Keep splashes and dust out of a robot's wrist joint, at IP54. A plastic cap closes the end of a cast barrel, and your seal lies between them.

The barrel is 90 mm outside and 80 mm inside. Its end is cut flat, at 20° to square. The cap's edge follows the same slope; it covers the barrel's wall from 86 mm diameter outward. Three small screws pull the cap down onto fixed posts, so the gap at the edge is always 1.3 mm. The cap is thin and must not bow between its screws. It comes off for service and goes back with the same seal.

There are three wrist joints to an arm: 450 seals a year.

With a fixed gap, thickness sets the squeeze. A 2 mm sheet in a 1.3 mm gap is pressed by 35%. Solid rubber would need far more force for that and could bow the cap between three screws, so I choose foam. Its cells must be closed: open ones would soak up splashes and let them through.

A round barrel cut at 20° ends in an ellipse, longer by 1 / cos 20°. The seal is therefore an oval ring, 95.4 × 89.6 mm outside and 87.3 × 82 mm inside. It is die cut flat and has no thin lips to tear when the cap is lifted off.

Across its short axis the ring is 3.8 mm wide. It stays 0.2 mm inside the barrel's outer edge, so it doesn't stick out, though it shows as a thin line in the 1.3 mm gap. It lies 1 mm back from the hollow, but nothing on barrel or cap centres it, and a loose ring could slip further than that and hang into the joint. The sheet therefore has adhesive on one face, within its 2 mm, and the ring is stuck to the barrel's end, wiped free of oil first, where it stays when the cap comes off. The cap's edge presses a strip about 1.8 mm wide all the way round. Foam and adhesive don't alter the ring's shape, so the program names them in its first line.

The part in build123d (millimetres):

```python
"""Small gasket: closed-cell foam, with adhesive on the face z = 0, which is stuck to the barrel's end."""

from math import cos, radians
from types import SimpleNamespace
from build123d import *

CUT = Mode.SUBTRACT
FLAT_HEAD = {3: (5.6, 2.8), 4: (7.5, 3.9)}
SLIP = 0.01
SLANT = 20
BAND_T = 2
GASKET_T = 2
BULKHEAD = 10
PLATE = 4
BOARD_T = 1.6
GUIDE_W = 4
BRAKE_ROOM = 7
LINING_T = 0.8
DRIVE_FLAT = 0.6
HEAD_T = 2
READ_GAP = 0.5
TRACK_T = 1.5


def module(**sizes):
    """A joint module, about its axis Z: the output looks down, the cap up, and the port along X at z = 0."""
    s = SimpleNamespace(**sizes)
    s.neck = s.r - BAND_T
    s.bore = s.neck - s.neck_wall
    s.spigot = s.band + 2
    s.screw_depth = s.band - FLAT_HEAD[s.radial[0]][0] / 2 - 0.5
    s.room = s.mouth - 1.5
    s.journal, s.ball_seat, s.ball_w = s.ball[0] / 2, s.ball[1] / 2 + SLIP, s.ball[2]
    s.guide = (s.sleeve, s.sleeve + 6, GUIDE_W)
    s.flat = s.journal - 1 - DRIVE_FLAT
    s.face = -s.seat + s.web + 1
    s.gear_z = s.face + s.race + s.cup
    s.cam = s.gear_z - s.spline + 1
    s.nose = s.cam - s.nose_clip[1] - 2.5
    s.floor = s.gear_z + BULKHEAD
    s.star = s.ledge - BRAKE_ROOM
    s.collar = s.star - LINING_T
    s.post = s.ball_w + 8
    s.board = s.ledge + PLATE + s.post
    s.tracks = s.board - HEAD_T - READ_GAP
    s.shaft_end = s.tracks - TRACK_T - 0.5
    s.cap_seat = s.board + BOARD_T + s.upper_post
    return s


SMALL = module(name="Small", r=45, seat=61, band=8, rim=29, top=52, inset=2.5, shoulder=6, blend=8, neck_wall=5, mouth=41.5, web=6, radial=(3, 10, 8),
               gear=20, gear_r=35, gear_circle=31, gear_screws=(3, 40, 16), gear_grip=5, race=16, cup=24, cup_r=25.5, spline=8, boss=(16, 3), tilt_nm=90,
               inner_r=25, hole_r=8, flange_circle=19.5, flange_screws=(4, 12, 10), cup_circle=12, cup_screws=(5, 10, 8), cup_pin_circle=13.5, cup_pin=(3, 8),
               stator_r=32, rotor_r=20.5, stack=17, hub_r=17, ledge=21, ball=(25, 32, 4), ball_name=6705, preload=60, sleeve=15, brake_r=24.5, lead_r=29, lead_d=1.4, motor_socket="Wrist motor",
               post_r=35.5, post_m=3, post_angles=(60, 180, 300), plate_screws=(120, 240), upper_post=5, cap_screw=5, clip=(26.6, 1.5), nose_clip=(22, 1.2), stretch=0.9,
               motor="0.55 Nm at 4.4 A, 6.5 A peak, 0.125 Nm/A, 3000 rpm", amperes=6.5, brake_newtons=120, grams=dict(stator=190, rotor=40, circular=120, flex=40, wave=70, outer=350, inner=200))


def gasket_axes(s):
    """Half axes of the gasket's outside and inside: it lies on the slanted rim."""
    return [(r / cos(radians(SLANT)), r) for r in (s.r - 0.2, s.r - 4)]


s = SMALL

outer, inner = gasket_axes(s)
with BuildPart() as seal:
    with BuildSketch():
        Ellipse(*outer)
        Ellipse(*inner, mode=CUT)
    extrude(amount=GASKET_T)

result = seal.part
```
